This is the cylinder and backbone of a small air gripper. Heights are in mm from its base.

- **Piston:** 25 bore, 12.8 long, of which the top 1.5 is a 14 boss that lets the air in, seal 25.4 when free. It enters from below and rises 5.2 from a stop at 8 to a stop on the body.
- **End cap:** 25.92 diameter up to 6.1, a 14 boss from 7 to the piston's stop at 8, O-ring at 3.6 to 5.6, held by a DIN 472 26 × 1.2 ring with its outer face at 1.5.
- **Rod:** 7.96, in a bush 8 × 12 × 6 with an O-ring 8 × 1.5.
- **Head, seated at 40:** spigot 26.94 × 2, three M4 on 34.5 at 30, 150 and 270°, a 2.5 dowel at 0°. A wedge's 22 wide arms dip to 39.3, its 11 hub to 35.3.
- **Host plate:** three M4 on 34 at the same angles, 3 mm dowels at 0 and 180°.
- **On the 90° side:** two M5 fittings, two drop-in switches for 4 mm C-slots.

Stay within 48.5 diameter. 7 bar, dry air. 1,000 a year.

The body must hold 7 bar, guide a piston and take threads at both ends. I turn it from 6061 bar, drill and mill it, then anodise it for the sliding seal.

The threads set the outside, not the pressure. At 42 mm diameter, the M4 threads on 34.5 leave 1.75 mm to the 27 mm pocket and the same to the outside.

The chamber's roof is at 26, where the piston stops. The partition runs from there to 35: 1 mm of lip, a 2 mm O-ring groove that the bush closes, and the 6 mm bush. The rod hole is 8.3 mm, so the rod bears only on the bush.

Each port has a 1.5 mm drilling, at 7.5 and at 25. The lower one ends in a 25.6 mm relief, so the 25.4 mm seal passes its edge untouched. The switch grooves, 4.2 mm wide with a 3 mm mouth, run at 60 and 120°, beside the ports.

The model, in FreeCAD:

```python
"""Body."""

from math import cos, radians, sin, tan
import FreeCAD as App
import Part
from FreeCAD import Vector

M4 = (4, 0.7, 3.3)
M5 = (5, 0.8, 4.2)
DRILL_POINT = 140
MOUTH = 0.15  # chamfer of tapped and reamed holes
EDGE, LEAD = 0.5, 0.3  # chamfers of outer edges, and of seats and spigots
SEAL_LEAD = 30  # angle from the axis of the cones that seals pass, and of the bush's lead-in
BORE = 25
JAW_ANGLES = (90, 210, 330)
SCREW_ANGLES = tuple(a - 60 for a in JAW_ANGLES)
BODY_D, BODY_H = 42, 40
CHAMBER_Z, CHAMBER_H, PARTITION = 8, 18, 9
CHAMBER_TOP = CHAMBER_Z + CHAMBER_H
POCKET_D, POCKET_Z = 27, CHAMBER_TOP + PARTITION  # room for the wedge, H8 seat of the head's spigot
CAP_SEAT_D, CAP_SEAT_H = 26, 6.3
RELIEF_D, RELIEF_TOP = 25.6, 8.4  # the lower air drilling ends here, clear of the passing piston seal (25.4 free)
RELIEF_Z = CAP_SEAT_H + (CAP_SEAT_D - RELIEF_D) / 2 / tan(radians(SEAL_LEAD))
BORE_Z = RELIEF_TOP + (RELIEF_D - BORE) / 2 / tan(radians(SEAL_LEAD))
RING_Z, RING_GROOVE_D, RING_GROOVE_W = 1.5, 27.2, 1.3  # diameter and width to DIN 472 for a 26 bore
ROD_D = 8  # H7 in bush, piston and wedge
ROD_HOLE_D = ROD_D + 0.3  # the rod never touches the partition
BUSH_D = 12
BUSH_L = 6
BUSH_Z = POCKET_Z - BUSH_L
ROD_GROOVE_D, ROD_GROOVE_W = 10.5, 2  # for an O-ring 8 x 1.5; the bush closes the groove
ROD_GROOVE_Z = BUSH_Z - ROD_GROOVE_W
HEAD_THREAD, HEAD_DRILL = 10, 12.5  # depths for the head screws
BASE_PCD, BASE_THREAD, BASE_DRILL = 34, 8, 10.5  # three M4 for the host's adapter plate
BASE_PIN_D, BASE_PIN_DEPTH, BASE_PIN_ANGLES = 3, 4, (0, 180)  # for ISO 2338 dowels
BASE_PIN_HOLE_D = BASE_PIN_D + 0.02  # 3 H8 once anodised
REAM_STOCK, REAM_ROOM = 0.2, 1  # a dowel hole is drilled so much smaller and deeper
PORT_ZS = (7.5, 25)  # M5 x 0.8 ports at the rear: the lower opens, the upper closes
PORT_SEAT_D, PORT_SEAT_R, PORT_THREAD, PORT_DRILL, AIR_D = 9, 20.4, 5, 6.3, 1.5
C_SLOT_D, C_SLOT_MOUTH, C_SLOT_R, C_SLOT_ANGLES = 4.2, 3, 18.5, (60, 120)  # 4 mm C-slots for drop-in switches
HEAD_PCD = 34.5
DOWEL_D = 2.5
DOWEL_ANGLE = 0
DOWEL_PRESS_D = DOWEL_D - 0.02
DOWEL_IN_BODY = 3.5
X_AXIS, Y_AXIS, Z_AXIS = Vector(1, 0, 0), Vector(0, 1, 0), Vector(0, 0, 1)


def polar(r, angle, z=0):
    return Vector(r * cos(radians(angle)), r * sin(radians(angle)), z)


def cone(step):
    """Length of a lead-in over a step."""
    return step / tan(radians(SEAL_LEAD))


def groove(r, floor_d, z, width):
    """The four corners of a groove in a half section, from z over width."""
    return [(r, z), (floor_d / 2, z), (floor_d / 2, z + width), (r, z + width)]


def turned(points):
    """A half section of (r, z) points, revolved about the z axis."""
    corners = [Vector(x, 0, z) for x, z in points]
    profile = Part.Face(Part.makePolygon(corners + corners[:1]))
    return profile.revolve(Vector(0, 0, 0), Z_AXIS, 360)


def placed(shape, position, x_angle=0):
    """A copy of the shape, turned about x and moved to the position."""
    return shape.transformed(App.Placement(position, App.Rotation(X_AXIS, x_angle)).toMatrix())


def blind_hole(d, depth, drill_d, drill_depth):
    """A blind hole down from z = 0: drilled, then tapped or reamed to d, and chamfered."""
    point = drill_d / 2 / tan(radians(DRILL_POINT / 2))
    return turned([(0, 0), (0, -drill_depth - point), (drill_d / 2, -drill_depth), (drill_d / 2, -depth),
                   (d / 2, -depth), (d / 2, -MOUTH), (d / 2 + MOUTH, 0)])


def tapped_hole(thread, depth, drill_depth):
    return blind_hole(thread[0], depth, thread[2], drill_depth)


def dowel_hole(pin_d, d, depth):
    return blind_hole(d, depth, pin_d - REAM_STOCK, depth + REAM_ROOM)


r, seat, pocket, rod = BODY_D / 2, CAP_SEAT_D / 2, POCKET_D / 2, ROD_HOLE_D / 2
bush, gland, relief = BUSH_D / 2, ROD_GROOVE_D / 2, RELIEF_D / 2
ring_top = RING_Z + RING_GROOVE_W
body = turned([
    (r - EDGE, 0), (r, EDGE), (r, BODY_H - LEAD), (r - LEAD, BODY_H),
    (pocket + LEAD, BODY_H), (pocket, BODY_H - LEAD), (pocket, POCKET_Z),
    (bush + LEAD, POCKET_Z), (bush, POCKET_Z - cone(LEAD)), (bush, BUSH_Z),
    (gland + MOUTH, BUSH_Z), (gland, BUSH_Z - cone(MOUTH)), (gland, ROD_GROOVE_Z), (rod, ROD_GROOVE_Z),
    (rod, CHAMBER_TOP + LEAD), (rod + LEAD, CHAMBER_TOP),
    (BORE / 2, CHAMBER_TOP), (BORE / 2, BORE_Z),
    (relief, RELIEF_TOP), (relief, RELIEF_Z), (seat, CAP_SEAT_H),
    (seat, ring_top + cone(LEAD)), (seat + LEAD, ring_top),  # leads the cap's O-ring past the ring groove
    *groove(seat, RING_GROOVE_D, RING_Z, RING_GROOVE_W)[2::-1],
    (seat, cone(LEAD)), (seat + LEAD, 0)])
cuts = []

# Switch grooves
slot = Part.makeCylinder(C_SLOT_D / 2, BODY_H, Vector(C_SLOT_R, 0, 0)).fuse(
    Part.makeBox(C_SLOT_D, C_SLOT_MOUTH, BODY_H, Vector(C_SLOT_R, -C_SLOT_MOUTH / 2, 0))).removeSplitter()
for a in C_SLOT_ANGLES:
    cuts.append(slot.rotated(Vector(0, 0, 0), Z_AXIS, a))

# Head screws and dowel
for a in SCREW_ANGLES:
    cuts.append(placed(tapped_hole(M4, HEAD_THREAD, HEAD_DRILL), polar(HEAD_PCD / 2, a, BODY_H)))
cuts.append(placed(dowel_hole(DOWEL_D, DOWEL_PRESS_D, DOWEL_IN_BODY), polar(HEAD_PCD / 2, DOWEL_ANGLE, BODY_H)))

# Mounting face
for a in SCREW_ANGLES:
    cuts.append(placed(tapped_hole(M4, BASE_THREAD, BASE_DRILL), polar(BASE_PCD / 2, a), 180))
for a in BASE_PIN_ANGLES:
    cuts.append(placed(dowel_hole(BASE_PIN_D, BASE_PIN_HOLE_D, BASE_PIN_DEPTH), polar(BASE_PCD / 2, a), 180))

# Air ports: seat, thread and drilling into the chamber
for z in PORT_ZS:
    port = Vector(0, PORT_SEAT_R, z)
    cuts.append(Part.makeCylinder(PORT_SEAT_D / 2, r, port, Y_AXIS))
    cuts.append(placed(tapped_hole(M5, PORT_THREAD, PORT_DRILL), port, -90))
    cuts.append(Part.makeCylinder(AIR_D / 2, PORT_SEAT_R, port, -Y_AXIS))

for tool in cuts:
    body = body.cut(tool)

result = body.removeSplitter()
Part.show(result)
```
